Please design the piston of a double-acting air cylinder that works a vacuum valve.

Datum: the cylinder's rear floor, on its axis.
- Bore: 40 mm, honed and hard anodised.
- Front stop: a flat ring, 14 to 22 mm in diameter, 74 mm from the floor. The stroke between stops is 55 mm.
- Rear stop: the floor itself, with a 16 mm bush flush in its middle. Air enters there through a 3 mm side hole centred 2 mm from the floor.
- Rod: 10 mm, through the floor. Its end steps down to 6 mm, passes through the piston and takes an M6 nut in front.

Air up to 6 bar on either side, 1.5 s a stroke, greased, 10 to 60 °C. No air may pass along the rod's end. 300 a year.

With stops 74 mm apart and 55 mm of stroke, the piston is 19 mm long. I turn it from 6061-T6, and since soft aluminium should not run on the bore, its body is 39.6 mm across, 0.2 mm clear all round. A 4 mm PTFE guide ring carries it instead, beside an O-ring of 2.5 mm section in a groove whose floor lies 2.1 mm from the bore, a squeeze of 16%.

At the rear a boss, 24 mm wide and 3 mm high, lands on the floor outside the bush. It keeps the rest of the face off the floor, so air from the side hole can spread and start the stroke. Full air at 6 bar is 754 N, about 3 MPa on that ring.

The rod's end passes through a 6.1 mm hole. A small recess on the shoulder side holds a 6 x 1 O-ring, which closes the leak along it.

The part in build123d (millimetres):

```python
"""Piston. The origin is the middle of its front face, where the nut sits; z points to the front stop, and the boss lands on the cylinder's rear floor with its end at z = -19."""

from build123d import *

FACING = {"+x": (0, 90, 0), "-x": (0, -90, 0), "+y": (-90, 0, 0), "-y": (90, 0, 0), "+z": (0, 0, 0), "-z": (180, 0, 0)}
DOWN = (Align.CENTER, Align.CENTER, Align.MAX)


def at(x, y, z, facing="+z"):
    """A place whose own z axis points the way given."""
    return Location((x, y, z), FACING[facing])


BORE = 40
STUD_D = 6
PISTON_D, PISTON_L, PISTON_BOSS, PISTON_RECESS, PISTON_GLAND = BORE - 0.4, 19, (24, 3), (7.6, 1.4), 5.5
BAND_D, BAND_W, BAND_Z = BORE - 3, 4, -12  # the guide ring keeps the piston off the bore
GLAND_D = BORE - 4.2
GLAND_W = 3.3


def stepped(*steps, c=0.3):
    """Outside (radius, z) of a turned piece from steps (diameter, from z, to z), with both ends chamfered."""
    points = [(d / 2, z) for d, z0, z1 in steps for z in (z0, z1)]
    (r0, z0), (r1, z1) = points[0], points[-1]
    return [(r0 - c, z0), (r0, z0 + c), *points[1:-1], (r1, z1 - c), (r1 - c, z1)]


PISTON = stepped((PISTON_BOSS[0], -PISTON_L, PISTON_BOSS[1] - PISTON_L), (PISTON_D, PISTON_BOSS[1] - PISTON_L, 0))


def holes(places, *steps):
    """Sinks steps (diameter, depth) into the part being built, at each place."""
    with Locations(*places):
        for d, depth in steps:
            Cylinder(d / 2, depth, align=DOWN, mode=Mode.SUBTRACT)


def turned(outside, bore=0):
    with BuildPart() as part:
        with BuildSketch(Plane.XZ):
            Polygon((bore / 2, outside[0][1]), *outside, (bore / 2, outside[-1][1]), align=None)
        revolve(axis=Axis.Z)
    return part.part


def groove(root, z, width):
    """Turns a groove, with its middle at z, in the part being built."""
    add(turned([(root, z - width / 2), (root, z + width / 2)], root), mode=Mode.SUBTRACT)


with BuildPart() as piston:
    add(turned(PISTON, STUD_D + 0.1))
    groove(GLAND_D, -PISTON_GLAND, GLAND_W)
    groove(BAND_D, BAND_Z, BAND_W + 0.2)
    holes([at(0, 0, -PISTON_L, "-z")], PISTON_RECESS)

result = piston.part
```
